Please design the cover for the centre body of a six-rotor spraying drone. It keeps spray mist and rain off the electronics. We build 200 a year.

Heights count from the arms' axis. Six 30 mm arm tubes leave the body every 60 degrees. The body is a hexagon, 165 mm from centre to flat, with tips reaching 192 mm along the arms, and lies between -21.5 and +21 mm. On top stand a 46 mm round satellite unit, 126 mm behind the centre, and two 40 x 28 mm boxes, 135 mm to left and right; all three reach +33. Elsewhere nothing passes +29.5.

Two M3 nuts are ready on brackets, 171 mm before and behind the centre, 24 mm aside and at -5. Looking forward, the front one is to the right and the rear one to the left. The brackets can be bent to suit your skin. Folded arms sweep outside a radius of 240 mm.

It comes off often, gets knocked, and lies in the sun all season.

A large, light shell at 200 a year suits vacuum forming over a single tool. ASA stands sunlight. The wall is 2 mm, the skirt has 3 degrees of draft and the edges are rounded, so that the sheet leaves the tool and doesn't thin at sharp corners.

The skirt runs down to -24, past the body's underside at -21.5. Six lobes, 203 mm from the centre at the rim, cover the body's tips.

The low part of the top lies at +32, so its underside is at +30. That clears everything except the satellite unit and the two boxes at +33. Over them the top rises to a little over +50, as two wings and a wedge behind.

Arched notches, 33 mm wide, pass the 30 mm tubes and leave 1.5 mm all round for a rubber edging on which the canopy can rest. Two 3.4 mm holes take the M3 screws, so it comes off quickly.

The part in CadQuery (millimetres):

```python
"""Canopy."""

import math
import cadquery as cq

ARMS = 6
ARM_STEP = 360 // ARMS
M3_CLEAR = 3.4
CANOPY_WALL, CANOPY_DRAFT, CANOPY_EDGE, CANOPY_BLEND = 2, 3, 4, 12
RIM_Z, VALLEY_Z, NOSE_Z = -24, 32, 52
CANOPY_FLAT, BEVEL_FLAT = 174, 160
LOBE_TIP, LOBE_W, LOBE_FLARE = 203, 46, 30
CROWN_R, CROWN_Y, CROWN_Z = 2600, 144, 53
WING_TIP, WING_FOOT, WING_PEAK, WING_END = (9, -160, VALLEY_Z), (44, 27, VALLEY_Z), (62, 17, 50), (146, 68, 52)
WING_BEVEL_Z, WING_SLOPE = (53, 42), 0.06
NOSE_FOOT, NOSE_PEAK, NOSE_END = (0, 16, VALLEY_Z), (0, 63, NOSE_Z), (36, 161, NOSE_Z)
NOTCH_W = 33
SWELL_X, SWELL_W, SWELL_OUT, SWELL_TOP = 22, 40, 7, -9
CANOPY_SCREW_Z = -5
POST_SIDE = 24
UP = (0, 0, 1)


def sin(angle):
    return math.sin(math.radians(angle))


def cos(angle):
    return math.cos(math.radians(angle))


def turned(angle, x, y):
    return x * cos(angle) - y * sin(angle), x * sin(angle) + y * cos(angle)


def tan(angle):
    return math.tan(math.radians(angle))


SKIRT = cq.Vector(cos(CANOPY_DRAFT), 0, sin(CANOPY_DRAFT))
CANOPY_SCREW = cq.Vector(CANOPY_FLAT - (CANOPY_SCREW_Z - RIM_Z) * SKIRT.z / SKIRT.x, -POST_SIDE, CANOPY_SCREW_Z)
CANOPY_SIDES = (-90, 90)


def wall(angle, reach, z, lean, rise=0):
    """A plane that faces outward at this angle and leans inward; rise tilts it sideways."""
    normal = cq.Vector(*turned(angle, cos(lean), -rise), sin(lean))
    across = cq.Vector(UP).cross(normal)
    return cq.Plane((*turned(angle, reach, 0), z), across, normal)


def bank(a, b, c):
    """The sloping plane through three points, facing up."""
    normal = (cq.Vector(b) - cq.Vector(a)).cross(cq.Vector(c) - cq.Vector(a))
    return cq.Plane(a, normal=normal if normal.z > 0 else normal * -1)


def behind(body, planes, inset=0):
    """What is left of a body once all in front of the planes is cut away."""
    size = 10 * LOBE_TIP
    for plane in planes:
        body = body.cut(cq.Workplane(plane).workplane(offset=-inset).rect(size, size).extrude(size))
    return body


def blended(planes, inset):
    """What lies behind a row of planes, with a wide blend from each to the next."""
    room = behind(cq.Workplane("XY").box(4 * LOBE_TIP, 4 * LOBE_TIP, LOBE_TIP), planes, inset)
    return (
        room.edges()
        .filter(lambda e: sum(abs(plane.toLocalCoords(e.Center()).z + inset) < 1e-3 for plane in planes) == 2)
        .fillet(CANOPY_BLEND - inset)
    )


def facets(planes, inset, low, crowned=False, ends=(), blends=()):
    """One convex part of the canopy, cut from a block by its facets, edges rounded; each of the blends is a row of facets that flow into each other, and ends lie inside other parts."""
    half = LOBE_TIP + 40
    part = cq.Workplane("XY", origin=(0, 0, low)).box(
        2 * half, 2 * half, CROWN_Z + 10 - low, centered=(True, True, False)
    )
    if crowned:
        part = part.intersect(
            cq.Workplane("YZ", origin=(-half - 10, CROWN_Y, CROWN_Z - CROWN_R))
            .circle(CROWN_R - inset)
            .extrude(2 * half + 20)
        )
    part = behind(part, planes, inset)
    part = part.edges().filter(lambda e: e.Center().z > low + 0.1).fillet(CANOPY_EDGE - inset)
    for row in blends:
        part = part.intersect(blended(row, inset))
    return behind(part, ends)


def canopy_form(inset, low):
    """The canopy as a solid down to low: hexagon, six lobes, two wings, the wedge between them, and two swells in the front rim."""
    skirt = {a: wall(a, CANOPY_FLAT, RIM_Z, CANOPY_DRAFT) for a in range(-150, 180, ARM_STEP)}
    valley = cq.Plane((0, 0, VALLEY_Z), (1, 0, 0), UP)
    bevels = {a: wall(a, BEVEL_FLAT, VALLEY_Z, 50) for a in skirt}
    flank = LOBE_TIP * sin(LOBE_FLARE) + LOBE_W / 2 * cos(LOBE_FLARE)

    def corner(angle):
        return wall(angle, CANOPY_FLAT + 8, 0, 0)

    def lobe(angle, crowned):
        sides = [wall(angle + s * (90 - LOBE_FLARE), flank, RIM_Z, CANOPY_DRAFT) for s in (1, -1)]
        top = [] if crowned else [valley]
        return facets([wall(angle, LOBE_TIP, RIM_Z, CANOPY_DRAFT), *sides, *top], inset, low, crowned, [wall(angle + 180, 10 - BEVEL_FLAT, 0, 0)])

    def swell(x):
        top, crest = (x, (SWELL_TOP - RIM_Z) * tan(CANOPY_DRAFT) - CANOPY_FLAT, SWELL_TOP), (x, -CANOPY_FLAT - SWELL_OUT, RIM_Z)
        return facets([bank(top, crest, (x + s * SWELL_W / 2, -CANOPY_FLAT, RIM_Z)) for s in (1, -1)], inset, low, ends=[wall(90, 3 * CANOPY_WALL - CANOPY_FLAT, 0, 0)])

    hexagon = facets([*skirt.values(), valley, *bevels.values()], inset, low, ends=[corner(ARM_STEP * k) for k in range(ARMS)], blends=[(skirt[a], bevels[a], valley) for a in skirt])
    wing_bevels = [wall(30, BEVEL_FLAT, WING_BEVEL_Z[0], 45), wall(-30, BEVEL_FLAT, WING_BEVEL_Z[1], 45, WING_SLOPE), bevels[-90]]
    wing_banks = [bank(WING_TIP, WING_FOOT, WING_PEAK), bank(WING_FOOT, WING_PEAK, WING_END)]
    wing = facets([skirt[30], skirt[-30], *wing_bevels, *wing_banks], inset, VALLEY_Z - 16, True, [corner(0), corner(-ARM_STEP), wall(-90, BEVEL_FLAT + 4, 0, 0)],
                  zip((skirt[30], skirt[-30]), wing_bevels))
    nose_banks = [bank(NOSE_FOOT, NOSE_PEAK, (s * NOSE_END[0], *NOSE_END[1:])) for s in (1, -1)]
    nose_top = cq.Plane((0, 0, NOSE_Z), (1, 0, 0), UP)
    nose = facets([wall(90, NOSE_END[1], NOSE_Z, 14), nose_top, *nose_banks], inset, VALLEY_Z - 16)
    side = wing.union(lobe(0, True)).union(lobe(-ARM_STEP, True))
    form = hexagon
    for part in (lobe(ARM_STEP, False), lobe(2 * ARM_STEP, False), side, side.mirror("YZ"), nose, swell(SWELL_X), swell(-SWELL_X)):
        form = form.union(part)
    return form


canopy = canopy_form(0, RIM_Z).cut(canopy_form(CANOPY_WALL, RIM_Z - 10))
for k in range(ARMS):
    canopy = canopy.cut(
        cq.Workplane(wall(ARM_STEP * k, LOBE_TIP - 15, 0, 0))
        .moveTo(-NOTCH_W / 2, 2 * RIM_Z)
        .lineTo(NOTCH_W / 2, 2 * RIM_Z)
        .lineTo(NOTCH_W / 2, 0)
        .threePointArc((0, NOTCH_W / 2), (-NOTCH_W / 2, 0))
        .close()
        .extrude(20)
    )
screw = (
    cq.Workplane(cq.Plane(CANOPY_SCREW, (0, 1, 0), SKIRT))
    .workplane(offset=-2 * CANOPY_WALL)
    .circle(M3_CLEAR / 2)
    .extrude(4 * CANOPY_WALL)
)
for a in CANOPY_SIDES:
    canopy = canopy.cut(screw.rotate((0, 0, 0), UP, a))

result = canopy
```
